An air cylinder above a gripper's frame has to move a carriage that hangs below it. This piece stands on the carriage and connects the two through a slot.

Heights are from the carriage's top face; x is the direction of travel.
- A fork on the cylinder, 27.2 mm wide inside, pushes it at heights 44 to 80 mm with 442 N. It laps only the outer 10 mm of one side, so the push is about 10 mm off centre.
- At each end of travel a shock absorber meets it at height 55 mm and takes 5 J over 10 mm.
- The frame lies at 21 to 37 mm. Its slot is 38 mm wide.
- The cover above begins at 125.7 mm.
- The carriage is an 11 mm aluminium plate, free for 50 mm to one side of the fork's middle and 70 mm to the other.
- Dry store; 20 a year.

A solid post does the work: 27 mm along the travel, which leaves 0.2 mm in the fork, and 30 mm across, which leaves 4 mm each side in the slot. It is 84 mm high, so the fork stays on full faces below the 2 mm top chamfers.

The push acts 62 mm up, giving 27 N·m. That bends the post with only 27,400 / 3,645 = 7.5 MPa. Its base is the harder place: tipping over an edge 13.5 mm from the screws pulls 2,030 N, shared by two M6 threads 14 mm deep.

The off-centre push also tries to turn the post. A foot 5 mm thick runs out to one side and takes two 4 mm dowels, 25 mm from the screws. It stays well under the frame. A 5 mm fillet joins it to the post.

Steel C45 gives strong threads and faces that stand up to the absorbers. The L profile is milled from flat bar and zinc plated.

CAD program (FreeCAD, mm):

```python
"""Carriage lug. Stands on the carriage and reaches up through the frame into the drive fork."""

import math
import FreeCAD as App
import Part
from FreeCAD import Vector

PITCH = {2: 0.4, 3: 0.5, 4: 0.7, 5: 0.8, 6: 1, 8: 1.25, 12: 1, 16: 1.5}  # M12 and M16 are fine threads
TAP_DRILL = {3: 2.5, 4: 3.3, 5: 4.2, 6: 5, 8: 6.8, 12: 11}
DOWEL = 4
SLIP = 0.02
LEAD_IN = 0.4  # chamfer at dowel holes and bores


def row(count, pitch, middle=0):
    return [middle + (k - (count - 1) / 2) * pitch for k in range(count)]


LUG_POST = 27
LUG_W = 30
LUG_H = 84
LUG_FOOT_L = 58
LUG_FOOT_T = 5
LUG_FILLET = 5
LUG_SCREWS, LUG_DOWELS, LUG_DOWEL_X, LUG_CHAMFER = row(2, 15), row(2, 16), 25, 2


def bore(x, y, d, depth):
    return Part.makeCylinder(d / 2, depth, Vector(x, y, 0))


def tapped(x, y, d, depth, blind=False):
    """A thread at its major diameter; a blind one has two pitches of drilled hole under it."""
    hole = bore(x, y, d, depth)
    if blind:
        hole = hole.fuse(bore(x, y, TAP_DRILL[d], depth + 2 * PITCH[d]))
    return hole


def reamed(x, y, d, depth):
    lead_in = Part.makeCone(d / 2 + LEAD_IN, d / 2, LEAD_IN, Vector(x, y, 0))
    return bore(x, y, d, depth).fuse(lead_in)


def at(x, z):
    """A point of the profile, on the lug's -y side."""
    return Vector(x, -LUG_W / 2, z)


left, right = -LUG_POST / 2, LUG_POST / 2
outline = Part.makePolygon([
    at(right, LUG_FOOT_T + LUG_FILLET),
    at(right, LUG_H - LUG_CHAMFER),
    at(right - LUG_CHAMFER, LUG_H),
    at(left + LUG_CHAMFER, LUG_H),
    at(left, LUG_H - LUG_CHAMFER),
    at(left, 0),
    at(left + LUG_FOOT_L, 0),
    at(left + LUG_FOOT_L, LUG_FOOT_T),
    at(right + LUG_FILLET, LUG_FOOT_T),
])
inset = LUG_FILLET * (1 - math.sqrt(0.5))
fillet = Part.Arc(
    at(right + LUG_FILLET, LUG_FOOT_T),
    at(right + inset, LUG_FOOT_T + inset),
    at(right, LUG_FOOT_T + LUG_FILLET),
).toShape()
profile = Part.Face(Part.Wire(outline.Edges + [fillet]))
lug = profile.extrude(Vector(0, LUG_W, 0))

holes = [tapped(0, y, 6, 14, blind=True) for y in LUG_SCREWS]
holes += [reamed(LUG_DOWEL_X, y, DOWEL + SLIP, LUG_FOOT_T) for y in LUG_DOWELS]
for hole in holes:
    lug = lug.cut(hole)

result = lug.removeSplitter()
Part.show(result)
```
